- Sits between a delta robot's shoulder gearbox and its arm, turns with them and carries the two end-stop bumpers.
- Datum: the gearbox's output face; angles from the arm, positive upward.
- Gearbox: 31.5 mm recess, seven M6 on 50 mm, a 6 mm dowel in the eighth place, at 180°. Its fixed nose, 90 mm across, lies behind the face; the housing wall is 15 mm behind it.
- Arm hub: same pattern, 14 mm in front.
- Bumpers: 20 mm across, 15 mm high, M6 × 10 stud, centred at 57 mm radius and 1 mm in front of the face. They meet a fixed lug whose flanks lean 36° either side of upright, at 40° of arm above level and 100° below.
- A 5 mm setting pin, at 64 mm radius and 226°, locks the level arm to the housing.
- Room: 75 mm radius.
- Load: 135 N m at stall, plus impacts.
- Washdown; 600 a year.

At stall a bumper pushes with 135 / 0.057 = 2.4 kN, so its support should be one piece with the flange. I mill it from 7075-T6: a 60 mm disc, 14 mm thick, with two dogs 16 mm wide reaching to 70 mm radius.

The stop angles and the lug's flanks put the dogs at 14° and 226° from the arm. Outside 47 mm radius they run 11 mm back past the output face. This clears the gearbox nose by 2 mm and backs the whole 20 mm bumper; a 14 mm dog would leave part of it hanging.

The dog is weakest where its 6.5 mm blend ends, at 33.5 mm radius: 2.4 kN × 23.5 mm over a 14 × 16 mm section gives about 93 MPa. That leaves a wide margin for impacts.

A 3 mm spigot on each face centres gearbox and hub. The dowel is pressed in, and the setting pin passes through the rear dog.

CAD program (CadQuery, mm):

```python
"""Drive flange. Spacer between reducer and hub, with the two dogs that carry the bumpers."""

import math
import cadquery as cq


class Thread:
    def __init__(self, d, pitch, core, clear):
        self.d, self.pitch, self.core, self.clear = d, pitch, core, clear


ARM_UP, ARM_DOWN = -38, 98  # ends of the arm's working range, in degrees below level
EDGE = 0.5  # lead-in chamfers
SPIGOT_PLAY = 0.03
DOWEL_PRESS = 0.03  # a bought dowel's seat is reamed this much under size
M6 = Thread(6, 1, 5, 6.6)
RUN_OUT = 2  # pitches drilled past a blind thread
SEAT_Y = 75
STOP_ANGLE = 36
ZERO_R = 64
ZERO_D = 5
FLANGE_PILOT = 31.5
FLANGE_PCD = 50
FLANGE_HOLES = 8
REDUCER_NOSE = 30
HUB_FLAT = 31
SPACER_D, SPACER_SPIGOT, SPACER_BORE = 60, 3, 20
DOG_W, DOG_R, DOG_CORNER, DOG_BLEND = 16, 70, 2, 6.5
HEEL_T, HEEL_R = 11, 47  # outside the reducer's nose the dogs reach toward the housing wall
BUMPER_R = 57
BUMPER_Z = 1
BUMPER_TAPPED = 11.5
OVERRUN = 2  # degrees from the end of the range to the stop
OUTPUT_Y = SEAT_Y - REDUCER_NOSE
SPACER_T = OUTPUT_Y - HUB_FLAT
DOG_ANGLES = (90 + ARM_UP - OVERRUN - STOP_ANGLE, 90 + ARM_DOWN + OVERRUN + STOP_ANGLE)  # from the arm


def polar(r, angle):
    return r * math.cos(math.radians(angle)), r * math.sin(math.radians(angle))


def circle_of(d, count, start=0):
    return [polar(d / 2, start + 360 * k / count) for k in range(count)]


FLANGE_DOWEL, *FLANGE_SCREWS = circle_of(FLANGE_PCD, FLANGE_HOLES, 180)
ZERO_SPOT = polar(ZERO_R, DOG_ANGLES[1])


def point_of(d, angle=140):
    return d / 2 / math.tan(math.radians(angle / 2))


def revolved(points):
    """A solid turned about Z from its half section."""
    return cq.Workplane("XZ").polyline(points).close().revolve(360, (0, 0, 0), (0, 1, 0))


def tapped_hole(plane, thread, depth):
    """Blind tapped hole, with the drill's run-out."""
    r, core, drilled = thread.d / 2, thread.core / 2, depth + RUN_OUT * thread.pitch
    hole = revolved([(0, 0), (r, 0), (r, -depth), (core, -depth), (core, -drilled), (0, -drilled - point_of(thread.core))])
    return cq.Workplane(obj=hole.val().moved(plane.location))


def drive_flange_blank():
    height = HEEL_T + SPACER_T
    blank = cq.Workplane("XY", origin=(0, 0, -HEEL_T)).circle(SPACER_D / 2).extrude(height)
    dog = (
        cq.Workplane("XY", origin=(0, 0, -HEEL_T))
        .center(DOG_R / 2, 0)
        .rect(DOG_R, DOG_W)
        .extrude(height)
        .edges("|Z")
        .fillet(DOG_CORNER)
    )
    for angle in DOG_ANGLES:
        blank = blank.union(dog.rotate((0, 0, 0), (0, 0, 1), angle))
    return (
        blank.edges("|Z")
        .filter(lambda e: abs(math.hypot(e.Center().x, e.Center().y) - SPACER_D / 2) < 0.01)
        .fillet(DOG_BLEND)
    )


def bumper_planes():
    """The flank of each dog that looks toward the stop lug."""
    planes = []
    for angle, side in zip(DOG_ANGLES, (1, -1)):
        along = cq.Vector(*polar(1, angle), 0)
        outward = cq.Vector(*polar(1, angle + 90 * side), 0)
        origin = along * BUMPER_R + outward * (DOG_W / 2) + cq.Vector(0, 0, BUMPER_Z)
        planes.append(cq.Plane(origin, along, outward))
    return planes


r, top = (FLANGE_PILOT - SPIGOT_PLAY) / 2, SPACER_T + SPACER_SPIGOT
nose = cq.Workplane("XY", origin=(0, 0, -HEEL_T)).circle(HEEL_R).extrude(HEEL_T)
spigots = revolved([(0, -SPACER_SPIGOT), (r - EDGE, -SPACER_SPIGOT), (r, EDGE - SPACER_SPIGOT), (r, top - EDGE), (r - EDGE, top), (0, top)])

flange = (
    drive_flange_blank()
    .cut(nose)
    .union(spigots)
    .copyWorkplane(cq.Workplane("XY", origin=(0, 0, top)))
    .pushPoints([(0, 0)])
    .hole(SPACER_BORE)
    .pushPoints(FLANGE_SCREWS)
    .hole(M6.clear)
    .pushPoints([FLANGE_DOWEL])
    .hole(6 - DOWEL_PRESS)
    .pushPoints([ZERO_SPOT])
    .hole(ZERO_D)
)
for plane in bumper_planes():
    flange = flange.cut(tapped_hole(plane, M6, BUMPER_TAPPED))

result = flange
```
